- Shaft of a small DC motor's rotor. All positions in mm from its front end.
- 0 to 2: pinion, bore 1.98, pitch radius 2.1, pressed on.
- 2.7 to 5.7 and 32.6 to 35.6: oiled bronze bushes, bore 2.03.
- 6.05 to 27.15: steel core (9.6 to 23.6) between two plastic insulators, all with a 2.05 bore. They slide on over one end and must not turn afterwards.
- 27.35 to 32.2: commutator, bore 2.03, bonded.
- 38 to 42.5: encoder hub, bore 1.98, pressed on flush with the end.
- 4,290 rpm, both ways; 26 mN m when stalled.
- Wanted: 100,000 a year.

The core has to pass over a bearing journal and still grip in the middle. So the ends are 2.00 mm and the middle carries a knurl 2.1 mm across, which bites into the 2.05 mm bores. The knurl runs from 6.55 to 26.65 mm. It starts and ends inside the insulators, clear of bushes and commutator.

It is 420 stainless steel wire, cut and pointed, knurled and then hardened to run in bronze. Only the ends beyond the knurl are ground, so the knurl stays sharp. The same ground diameter serves the bushes, the bond and both press fits, whose bores are 0.02 mm smaller.

Bending is worst at the front. At stall the pinion sees 26 / 2.1 = 12 N along the tooth circle, 13 N in all, 3.2 mm from the middle of the bush. That is 42 N mm, or 53 MPa. Small chamfers at both ends lead the pressed parts on. The overall length is 42.5 mm.

CAD program (FreeCAD, mm):

```python
"""Rotor shaft. Knurled under the core and the insulators; only the ends beyond the knurl are ground.
The part's front end is at z = 0. Names that end in _Z count from the gearbox's mounting face, 16.5 in front of it."""

import FreeCAD as App
import Part
from FreeCAD import Vector

SPINDLE_D = 2  # the ground ends
KNURL_D = 2.1
END_PLAY = 0.05  # in front of each piece of a stack; the rest of the stack's play lies behind it
SMALL_LEAD = 0.15
BOX_L = 21
MOTOR_PINION_Z = 16.5
SMALL_FLANGE_T = 0.5
SPOT_FACE = 0.7
LAMINATIONS = 28
LAMINATION_T = 0.5
CORE_L = LAMINATIONS * LAMINATION_T
INSULATOR_L = 3.55
WASHER_T = 0.25
FRONT_BUSH_Z = BOX_L + SPOT_FACE
FRONT_WASHER_Z = FRONT_BUSH_Z + SMALL_FLANGE_T + END_PLAY
CORE_Z = FRONT_WASHER_Z + WASHER_T + END_PLAY + INSULATOR_L
WHEEL_Z = 58.5
HUB_SPIGOT_L = 0.5
ROTOR_SHAFT_L = WHEEL_Z + HUB_SPIGOT_L - MOTOR_PINION_Z
KNURL_SPAN = (CORE_Z - INSULATOR_L + 0.5 - MOTOR_PINION_Z, CORE_Z + CORE_L + INSULATOR_L - 0.5 - MOTOR_PINION_Z)


def section(points):
    """A half section [(r, z), ...] to revolve about z."""
    corners = [Vector(x, 0, z) for x, z in points]
    return Part.Face(Part.makePolygon(corners + corners[:1]))


def turned(profile):
    return section(profile).revolve(Vector(0, 0, 0), Vector(0, 0, 1), 360)


r, knurl, (start, end) = SPINDLE_D / 2, KNURL_D / 2, KNURL_SPAN

result = turned([(0, 0), (r - SMALL_LEAD, 0), (r, SMALL_LEAD), (r, start), (knurl, start + SMALL_LEAD), (knurl, end - SMALL_LEAD), (r, end),
               (r, ROTOR_SHAFT_L - SMALL_LEAD), (r - SMALL_LEAD, ROTOR_SHAFT_L), (0, ROTOR_SHAFT_L)])
Part.show(result)
```
